Each end of a servo motor's twelve stator teeth needs a cap that keeps the 200 V winding off the steel and guides the wire. Datum: the stack's end face at z 0, shaft axis, y along the tooth. The tooth is at least 4 mm wide from y 11.9 to the slot's bottom at 23.8, with a 1.5 mm hole at y 25. Slot films on both flanks stand 2.3 mm above the stack, and the coil builds up to 3.1 mm. At one end two 0.8 mm pins stand at radius 24.95, 7.5 degrees either side, under a circuit board that must clear the coil. At the other end a housing ring, from radius 25.5 outwards, comes to 5 mm from the stack, inside a 53 mm bore. Teeth repeat every 30 degrees, and a neighbour's rib crosses the joint by 0.55 mm. Yearly need: 1,440,000.

One shape for both ends halves the tooling, so the cap obeys the tighter limits of each. Its outer wall is 4.8 mm high, 0.2 short of the housing ring, and its 26.1 mm radius leaves 0.4 mm in the 53 mm bore. It spans 27 of the 30 degrees and so clears the neighbour's rib.

The wire crosses a bridge 2.7 mm high, 0.4 above the films' edges, with 0.8 mm radii so that the enamel is not bent sharply. A low wall at the bore keeps the turns from sliding inwards. A rest 6.6 mm high carries the board 0.8 mm above a full coil.

The material is flame-retardant PBT with 30% glass, injection moulded, with its parting on the face that lies on the stack. A tapered 1.4 mm peg locates it. Two 0.84 mm holes, 3 deep, take the pins; at the other end they stay empty.

CAD program (FreeCAD, mm):

```python
"""Insulator. The cap on one end of a tooth; z = 0 lies on the stack's end."""

import math
import FreeCAD as App
import Part
from FreeCAD import Vector

DRAFT = 1.5  # only the default in drafted(); this cap's walls take CAP_DRAFT
GLUE_PLAY = 0.04
TEETH = 12
STATOR_BORE = 23.8
TOOTH_W = 4
YOKE_Y = 23.8
NECK_Y = 12.5
PILOT_HOLE_AT = (0, 25)
FILM_T = 0.25
CAP_DRAFT = 0.6
CAP_R = 26.1
CAP_ARC = 27  # clears the next segment's rib
CAP_PEG = (1.4, 1.5)
BRIDGE = (2.7, 0.8)  # height, edge radius
INNER_WALL_H = 3.8
OUTER_WALL_H = 4.8
PIP = (1.6, 1.2, 6.6)  # the board's rest: width, depth, height
PIN_CIRCLE_R = 24.95
PIN_D = 0.8
PIN_DEPTH = 3
TOOTH_ANGLE = 360 / TEETH
PIN_ANGLE = TOOTH_ANGLE / 4
COIL_Y = (NECK_Y + FILM_T, YOKE_Y - FILM_T)


def polar(radius, angle):
    return radius * math.cos(math.radians(angle)), radius * math.sin(math.radians(angle))


TOOTH_PINS = [polar(PIN_CIRCLE_R, 90 + side * PIN_ANGLE) for side in (-1, 1)]


def box_corners(x0, x1, y0, y1):
    return [(x0, y0), (x1, y0), (x1, y1), (x0, y1)]


def drafted(corners, z, height, angle=DRAFT):
    """An extrusion that narrows away from z; it hangs below z if height is negative."""
    inset = abs(height) * math.tan(math.radians(angle))
    base = [Vector(x, y, z) for x, y in corners]  # counterclockwise
    sides = [(b - a).normalize() for a, b in zip(base, base[1:] + base[:1])]
    inward = [Vector(-s.y, s.x, 0) for s in sides]
    end = []
    for p, m, n in zip(base, inward[-1:] + inward[:-1], inward):
        end.append(p + (m + n) * (inset / (1 + m.dot(n))) + Vector(0, 0, height))
    wires = [Part.makePolygon(points + points[:1]) for points in (base, end)]
    return Part.makeLoft(wires, True, True)


flank, tip, (height, edge_r), (pip_w, pip_d, pip_h) = TOOTH_W / 2, STATOR_BORE / 2, BRIDGE, PIP
(x, y), pip_y = polar(CAP_R, 90 - CAP_ARC / 2), YOKE_Y + 0.1

# the outer wall: a drafted sector, rounded off by a cone about the motor's axis
far_y = CAP_R + 1
sector = [(-x * YOKE_Y / y, YOKE_Y), (x * YOKE_Y / y, YOKE_Y), (x * far_y / y, far_y), (-x * far_y / y, far_y)]
top_r = CAP_R - OUTER_WALL_H * math.tan(math.radians(CAP_DRAFT))
outer_wall = drafted(sector, 0, OUTER_WALL_H, CAP_DRAFT).common(Part.makeCone(CAP_R, top_r, OUTER_WALL_H))

bridge = Part.makeBox(TOOTH_W, pip_y - NECK_Y, height, Vector(-flank, NECK_Y, 0))
bridge_edges = [
    e for e in bridge.Edges
    if abs(e.CenterOfMass.z - height) < 1e-4 and abs(abs(e.CenterOfMass.x) - flank) < 1e-4
]
bridge = bridge.makeFillet(edge_r, bridge_edges)

inner_wall = drafted(box_corners(-flank, flank, tip, COIL_Y[0]), 0, INNER_WALL_H, CAP_DRAFT)
pip = drafted(box_corners(-pip_w / 2, pip_w / 2, pip_y, pip_y + pip_d), OUTER_WALL_H, pip_h - OUTER_WALL_H, CAP_DRAFT)
peg = Part.makeCone(CAP_PEG[0] / 2 - 0.05, CAP_PEG[0] / 2, CAP_PEG[1], Vector(*PILOT_HOLE_AT, -CAP_PEG[1]))

insulator = outer_wall
for piece in (bridge, inner_wall, pip, peg):
    insulator = insulator.fuse(piece).removeSplitter()
for pin_x, pin_y in TOOTH_PINS:
    hole = Part.makeCylinder((PIN_D + GLUE_PLAY) / 2, PIN_DEPTH, Vector(pin_x, pin_y, OUTER_WALL_H - PIN_DEPTH))
    insulator = insulator.cut(hole)

result = insulator.removeSplitter()
Part.show(result)
```
